Needed: a support under the far end of a wall shelf that carries a dust pipe.

- The shelf is 12 mm MDF. Its underside is 1122 above the floor, and its front edge 318 from the wall.
- A plate on the wall has an upright groove, 12.3 wide, whose bottom lies 8 from the wall. It runs from 885 above the floor to the shelf.
- The support is glued to both. No screws should show.
- Load: 100 N down, 160 from the wall, from the pipe, its share of the shelves and pulls on the extractor's hose.
- People walk past and reach under it, so there must be no sharp corner low down at the front.
- Dry workshop, painted surfaces.
- 1,000 a year, one to a machine.

The groove settles the thickness: 12 mm MDF, which slides in with 0.3 play. It is routed as a flat outline, glued in bare, and painted together with the shelf and the plate afterwards, as glue on paint holds no better than the paint does.

The shape is a bracket, 267 along the shelf and 237 down the wall. The load's moment is 100 x 160 = 16,000 N mm. Over 237 of height, that is a pull at the top and a push at the bottom of about 68 N, which is little for glue in a groove.

It reaches to 275 from the wall, well past the load, and stops 43 behind the shelf's front edge, out of the way. The front edge drops 10, then slopes back toward the wall at 50 degrees, because the material below that line would carry almost nothing. The lower corner, where someone could knock a hand, is rounded to a radius of 90.

The part in OpenSCAD (millimetres):

```openscad
// Far gusset: the support under the shelf's far end.
// Drawn flat: x runs toward the wall, whose face is at x = 1343; y is the height above the floor; z goes through the board.

$fn = 180;

WASHER_T = 1;
WALL_X = -1343;
ARM_Z = 1208;
LINK_PLAY = WASHER_T + 0.1;
LINK_ROOM = 174;
SHELF_T = 12;
GROOVE = 4;
SHELF_ROOM = LINK_ROOM - 2 * (SHELF_T + LINK_PLAY);  // clear height between this shelf and the one above it
GUSSET_REACH = 275;
GUSSET_Z = 885;
GUSSET_KNEE = 1112;
GUSSET_SLOPE = 50;
TOE_R = 90;

HOUSED_X = WALL_X + SHELF_T - GROOVE;
SHELF_Z = ARM_Z - SHELF_ROOM / 2;
GUSSET_TIP = WALL_X + GUSSET_REACH;

// Points of an arc about c, from angle a to angle b.
function arc(c, r, a, b) =
    let (n = ceil($fn * abs(b - a) / 360))
    [for (i = [0:n]) let (t = a + (b - a) * i / n) c + r * [cos(t), sin(t)]];

// As seen with the wall on the right.
module gusset_outline(top) {
    toe = GUSSET_TIP - (GUSSET_KNEE - GUSSET_Z) / tan(GUSSET_SLOPE);
    toe_centre = [-toe + TOE_R * tan(GUSSET_SLOPE / 2), GUSSET_Z + TOE_R];
    polygon(concat(
        [
            [-HOUSED_X, GUSSET_Z],
            [-HOUSED_X, top],
            [-GUSSET_TIP, top],
            [-GUSSET_TIP, GUSSET_KNEE]
        ],
        arc(toe_centre, TOE_R, 270 - GUSSET_SLOPE, 270)
    ));
}

linear_extrude(height = SHELF_T)
    gusset_outline(SHELF_Z - SHELF_T);
```
